We need an end stop for the ball-screw drives in a pair of walking legs: one piece that works at both ends of the nut, twelve a year for six drives. It travels with the nut. The 12 mm screw turns through it.

At the upper end the nut's face is 30 mm across, with 2.5 mm spanner holes on a 25 mm circle that must stay open, and the stop lands on a ring with a 14 mm hole and two 2.5 mm spanner holes on an 18.5 mm circle. At the lower end the nut's nose is 22 mm across, the stop runs in a 21 mm bore, and it lands on a plastic bush of 20.8 mm. Up to 8 mm of length is free at each end. The drive can run into the stop under full force, 1,580 N, and there may be some oil from the screw.

A plain ring, 20 mm outside, 12.5 mm inside and 6 mm long, fits both ends. The outside runs free in the 21 mm bore and stays inside the spanner holes, whose inner edge is at 22.5 mm. Until the ring is pressed, the bore clears the turning screw by 0.25 mm all round.

On the ring with the 14 mm hole it touches over about 150 mm², with the spanner holes already taken off, so 1,580 N presses with 10.5 MPa. Soft rubber would be squeezed flat into the gaps at that pressure. I take NBR of 90 Shore A, which also stands the screw's oil.

Even this rubber closes on the screw at the lower end. The ring's section is 191 mm², and between the screw and the 21 mm bore there is room for 233 mm², so it fills that room once it is 18% shorter. With a modulus of about 20 MPa that takes some 900 N. From there it hardly gives any more, so the screw stops almost at once, but a stop under full force will scuff the ring's bore.

It is cut by laser from 6 mm sheet, since twelve rings don't pay for a mould, and glued to the nut's end faces. The stop never pulls it off, and by the time the screw drags at its bore, some 900 N press it against the nut and keep it from turning, so the glue merely keeps it in place and central.

The part in build123d (millimetres):

```python
"""Stroke buffer. 90 Shore A, one on each end of the ball nut"""

from build123d import *

LEAD_IN = 0.3
BUFFER_D, BUFFER_BORE, BUFFER_L = 20, 12.5, 6


def spun(points):
    """A half section (r, z), ready to revolve about Z."""
    with BuildSketch(Plane.XZ) as section:
        Polygon(*points, align=None)
    return section.sketch


def turned(points):
    with BuildPart() as part:
        revolve(spun(points), Axis.Z)
    return part.part


def reamed(d, z0, z1):
    """A reamed hole with a lead-in at each mouth."""
    r = d / 2
    return turned([(0, z0), (r + LEAD_IN, z0), (r, z0 + LEAD_IN), (r, z1 - LEAD_IN), (r + LEAD_IN, z1), (0, z1)])


def flat_piece(outline, thickness, holes=(), seats=()):
    """A plate on z = 0 with through holes, each given as (diameter, places), and reamed seats as (diameter, place)."""
    with BuildPart() as part:
        extrude(outline, thickness, dir=(0, 0, 1))
        for d, places in holes:
            with Locations(*places):
                Hole(d / 2)
        for d, place in seats:
            with Locations(place):
                add(reamed(d, 0, thickness), mode=Mode.SUBTRACT)
    return part.part


with BuildSketch() as outline:
    Circle(BUFFER_D / 2)

result = flat_piece(outline.sketch, BUFFER_L, [(BUFFER_BORE, [(0, 0)])])
```
